Three servomotors in a robot's forearm drive three gear wheels that share one axis, and this part holds the motors and closes the wheels' grease bath. Taking the wheels' axis as datum, the motors stand 45 mm from it at 0° (straight up), 120° and 240°. Each has a 60 mm square flange, a 50 mm pilot and four M5 screws on 70 mm, and comes out backward with its pinion, up to 49.5 mm across. The rearmost wheel runs in a 15 x 24 x 5 mm bearing here. The forearm's ledge offers M5 threads 80 mm to each side, 76 mm above and 60 mm below, and 5 mm dowels 81 mm to each side, 28 mm above. Its recess is 180 x 156 mm, centred 8 mm above the axis. An M6 earth stud passes through the plate into the ledge, 80 mm out on the side of the 120° motor, which is the right seen from behind, and 53 mm above the axis. Three M6 posts are also needed on the back, two for cables and one for an air diffuser; 300 a year.

Gear mesh depends on the 45 mm between motor pilots and bearing, so those seats belong in one piece and one set-up. I mill it from 6061-T6 plate, 20 mm thick and 176 x 152 mm, which leaves 2 mm round it in the recess.

The pilot holes go right through at 50.08 mm. They can be bored from the gear side together with the bearing seat, and they let the 49.5 mm pinions pass. About 8 mm of metal remains between each of them and the bearing.

The bearing seat is blind, with a 1.5 mm relief behind it, so grease cannot leave there. The 20 mm thickness also keeps the M5 motor threads and the M6 post threads blind: the latter are drilled 14 mm deep. One dowel fits a round hole and fixes position. The other fits a slot and only stops rotation, so small errors in their spacing do not matter.

CAD program (CadQuery, mm):

```python
"""Wrist motor plate. The origin is the plate's centre on its gear side, 8 mm above the wheels' axis; X points up and Z backward, to the motors."""

import math
import cadquery as cq

ELBOW_RISE = 210  # from the elbow's axis up to the wheels' axis
PLAY = 0.02  # on the width of the dowel slot
SLIP = 0.08  # on the diameter of pilots in milled seats
EASY = 0.012  # on the diameter of an outer ring that slides
PITCH = {5: 0.8, 6: 1}
CLEARANCE = {5: 5.5, 6: 6.6}
CASE_LOW = 122
CASE_TOP = 314
CASE_MID = (CASE_LOW + CASE_TOP) / 2
MOTOR_PLATE_T = 20
MOTOR_PLATE_W = 176
MOTOR_PLATE_H = 152
SPUR_MODULE = 1.5
PINION_TEETH, WHEEL_TEETH = {"R": 27, "B": 31, "T": 31}, {"R": 33, "B": 29, "T": 29}  # the motors reach 3670, 4490 and 3120 rpm
SPUR_CENTRES = SPUR_MODULE * (PINION_TEETH["R"] + WHEEL_TEETH["R"]) / 2
MOTOR_ANGLE = {"R": 0, "B": 120, "T": 240}
SERVO_PILOT, SERVO_PCD = 50, 70


def polar(r, angle):
    return r * math.cos(math.radians(angle)), r * math.sin(math.radians(angle))


def circle(pcd, count, start=0):
    return [polar(pcd / 2, start + 360 * k / count) for k in range(count)]


def corners(w, h):
    return [(-w / 2, -h / 2), (w / 2, -h / 2), (w / 2, h / 2), (-w / 2, h / 2)]


def tapped(body, points, m, thread):
    """Cuts blind tapped holes into the top of the plate."""
    r = round(m - PITCH[m] + 0.01, 1) / 2
    depth = thread + 3 * PITCH[m]
    point = r / math.tan(math.radians(70))
    tool = (
        cq.Workplane("XZ")
        .polyline([(0, -depth - point), (r, -depth), (r, -thread), (m / 2, -thread), (m / 2, 0), (0, 0)])
        .close()
        .revolve(360, (0, 0), (0, 1))
    )
    for x, y in points:
        body = body.cut(tool.translate((x, y, MOTOR_PLATE_T)))
    return body


LEDGE_EARTH = (45, -80)
PLATE_POST, PLATE_DIFFUSER, NECK_POST = (44, 58), (44, -58), (-68, 60)
LEDGE_SCREWS, LEDGE_DOWELS = corners(136, 160), [(20, 81), (20, -81)]

PLATE_AXIS = ELBOW_RISE - CASE_MID
MOTOR_SPOTS = {name: (PLATE_AXIS + polar(SPUR_CENTRES, a)[0], -polar(SPUR_CENTRES, a)[1]) for name, a in MOTOR_ANGLE.items()}
DOWEL_HOLE, DOWEL_SLOT = LEDGE_DOWELS
DOWEL_SLOT_DEPTH = 12

plate = (
    cq.Workplane("XY")
    .box(MOTOR_PLATE_H, MOTOR_PLATE_W, MOTOR_PLATE_T, centered=(True, True, False))
    .edges("|Z")
    .fillet(11)
)

# blind, so the plate shuts the grease bath
seat = cq.Workplane("XY", origin=(PLATE_AXIS, 0, 0)).circle((24 + EASY) / 2).extrude(5)
relief = cq.Workplane("XY", origin=(PLATE_AXIS, 0, 5)).circle(21 / 2).extrude(1.5)
plate = plate.cut(seat).faces("<Z").edges(cq.selectors.RadiusNthSelector(-1)).chamfer(0.5)
plate = plate.cut(relief)

# motor pilots
pilots = (
    cq.Workplane("XY")
    .pushPoints(list(MOTOR_SPOTS.values()))
    .circle((SERVO_PILOT + SLIP) / 2)
    .extrude(MOTOR_PLATE_T)
)
plate = plate.cut(pilots).faces(">Z").edges(cq.selectors.RadiusNthSelector(-1)).chamfer(0.5)

# The second dowel only clocks the plate.
dowel_slot = cq.Workplane("XY").center(*DOWEL_SLOT).slot2D(8, 5 + PLAY, 90).extrude(DOWEL_SLOT_DEPTH)
plate = plate.cut(dowel_slot)

for points, d in [(LEDGE_SCREWS, CLEARANCE[5]), ([LEDGE_EARTH], CLEARANCE[6]), ([DOWEL_HOLE], 5)]:
    plate = plate.cut(cq.Workplane("XY").pushPoints(points).circle(d / 2).extrude(MOTOR_PLATE_T))

plate = tapped(plate, [PLATE_POST, PLATE_DIFFUSER, NECK_POST], 6, 11)
motor_screws = [(x + u, y + v) for x, y in MOTOR_SPOTS.values() for u, v in circle(SERVO_PCD, 4, 45)]
plate = tapped(plate, motor_screws, 5, 9)

result = plate
```
